The left half of a camera guard on a quadcopter's nose takes the knocks meant for the lens and ties the bottom plate to the top plate. Coordinates are x from the middle, y from the board stack's centre with the nose negative, and z from the ground, in mm. It stands on the bottom plate at z 10, held by an M3 screw at (13.2, -64.3) that reaches 5.5 mm in. It meets the top plate at z 41.5, with an M3 screw at (13.2, -32.9) reaching 6 mm in. The front edge of the bottom plate lies at y -67.7, that of the top plate at y -36.4. A cross bar 24 mm long, tapped M3, ends on its inner face at y -39.4, z 37.6. The camera's 23 mm barrel, its front rim bevelled by 1 mm, reaches y -70.7 when level, centred on z 29, and tilts up 35 degrees about y -62.5, z 26.8. The camera's body, 20 mm wide, then dips to z 13 between the guard's halves. A soft damper round that pivot must be carried in the cheek. An action camera adds up to 10 N. We make 2,000 a year.

This piece meets stones before the lens does, and it needs threads in narrow edges, so I mill it from 7075-T6. At 2,000 a year a casting tool gains little, and castings are weaker at these thin rails.

The main wall is 4 mm thick, from x 12 to 16, which clears the barrel by 0.5 mm. Along the foot and at the top tab it grows to 5.6 mm, leaving 1.3 mm on each side of the M3 threads, less the chamfer at their mouths. The foot thread is 6.3 mm deep, and the tab is tapped through its 6.2 mm.

The nose slopes forward to y -77.2. It stays at least 1.2 mm ahead of the barrel, closest at the barrel's upper edge when level. A five-sided window with 2.5 mm corners holds the damper, and a second opening saves mass. The cross-bar screw sits in a 6 mm counterbore, 1.5 mm deep. The outer edge has a 0.7 mm chamfer.

The part in FreeCAD (millimetres):

```python
"""Left cheek."""

import FreeCAD as App
import Part
from FreeCAD import Vector
from math import sin, tan

FOOT_H = 10
ARM_T = 5
PLATE_T = 2.5
BAY_H = 24
ARM_TOP = FOOT_H + ARM_T
DECK_Z = ARM_TOP + PLATE_T
TOP_Z = DECK_Z + BAY_H
FRONT_POST = (13.2, -24.5)
NOSE_SCREW, TAB_SCREW = (FRONT_POST[0], -64.3), (FRONT_POST[0], -32.9)  # each cheek is screwed to the bottom and the top plate
M3_CLEAR = 3.2
CHEEK_IN, CHEEK_OUT, RAIL_IN, RAIL_TOP, CHEEK_CHAMFER = 12, 16, 10.4, 19, 0.7
CHEEK_BACK, CHEEK_BROW, TOE_Z = (-38.6, 43), (-71.3, 42), 8.2
TAB_FRONT, TAB_END, TAB_Z = -35.6, -30.2, 35.3  # the tab under the top plate
CHEEK_NOSE = [(*CHEEK_BROW, 1.5), (-77.3, 19, 2), (-73.3, TOE_Z, 1)]
CHEEK_HEEL = [(-54, FOOT_H, 2), (-38.5, 20, 2)]
CHEEK_TAB = [(-36.5, TAB_Z, 1.6), (TAB_END, TAB_Z, 1), (TAB_END, TOP_Z, 1), (-37.1, TOP_Z, 1.6)]
CHEEK = [(*CHEEK_BACK, 1), *CHEEK_NOSE, (-69.9, TOE_Z, 1), (-68.6, FOOT_H, 1.6), *CHEEK_HEEL, *CHEEK_TAB]
CHEEK_VENT = [(-60.5, 13.6, 1.6), (-55, 13.6, 1.6), (-41.9, 22, 1.6), (-39.6, 32, 1.6), (-44.3, 32, 1.6), (-45.6, 26.3, 1.6), (-55.6, 18.4, 1.6), (-60.5, 18.4, 1.6)]
DAMPER = [(-68, 22.5, 2.5), (-65.5, 39, 2.5), (-51, 39, 2.5), (-51, 29.5, 2.5), (-59.5, 22.5, 2.5)]
CROSS_BAR, CROSS_POCKET, CROSS_POCKET_H = (-39.4, 37.6), 6, 1.5
NOSE_THREAD = 6.3


def outline(points, x):
    """A polygon whose corners (y, z, radius) are rounded."""
    corners = [Vector(x, p[0], p[1]) for p in points]
    arcs = []
    for i, corner in enumerate(corners):
        radius = points[i][2]
        back = (corners[i - 1] - corner).normalize()
        ahead = (corners[(i + 1) % len(corners)] - corner).normalize()
        half = back.getAngle(ahead) / 2
        reach = radius / tan(half)
        middle = corner + (back + ahead).normalize() * (radius / sin(half) - radius)
        arcs.append((corner + back * reach, middle, corner + ahead * reach))
    edges = []
    for arc, following in zip(arcs, arcs[1:] + arcs[:1]):
        edges.append(Part.Arc(*arc).toShape())
        edges.append(Part.LineSegment(arc[2], following[0]).toShape())
    return Part.Face(Part.Wire(edges))


def make_left_cheek():
    width = Vector(CHEEK_OUT - RAIL_IN, 0, 0)
    part = outline(CHEEK, RAIL_IN).extrude(width)
    outer_face = max(part.Faces, key=lambda f: f.CenterOfMass.x)
    part = part.makeChamfer(CHEEK_CHAMFER, outer_face.OuterWire.Edges)
    for window in (DAMPER, CHEEK_VENT):
        part = part.cut(outline(window, RAIL_IN).extrude(width))

    part = part.cut(Part.makeBox(CHEEK_IN - RAIL_IN, 100, 40, Vector(RAIL_IN, TAB_FRONT - 100, RAIL_TOP)))
    part = part.cut(Part.makeCylinder(1.5, TOP_Z - TAB_Z, Vector(*TAB_SCREW, TAB_Z)))  # M3

    cross = Vector(CHEEK_OUT, *CROSS_BAR)
    part = part.cut(Part.makeCylinder(M3_CLEAR / 2, CHEEK_OUT - RAIL_IN, cross, Vector(-1, 0, 0)))
    part = part.cut(Part.makeCylinder(CROSS_POCKET / 2, CROSS_POCKET_H, cross, Vector(-1, 0, 0)))

    for d, depth in ((3, NOSE_THREAD), (2.5, NOSE_THREAD + 1)):
        part = part.cut(Part.makeCylinder(d / 2, depth, Vector(*NOSE_SCREW, FOOT_H)))
    return part.removeSplitter()


result = make_left_cheek()
Part.show(result)
```
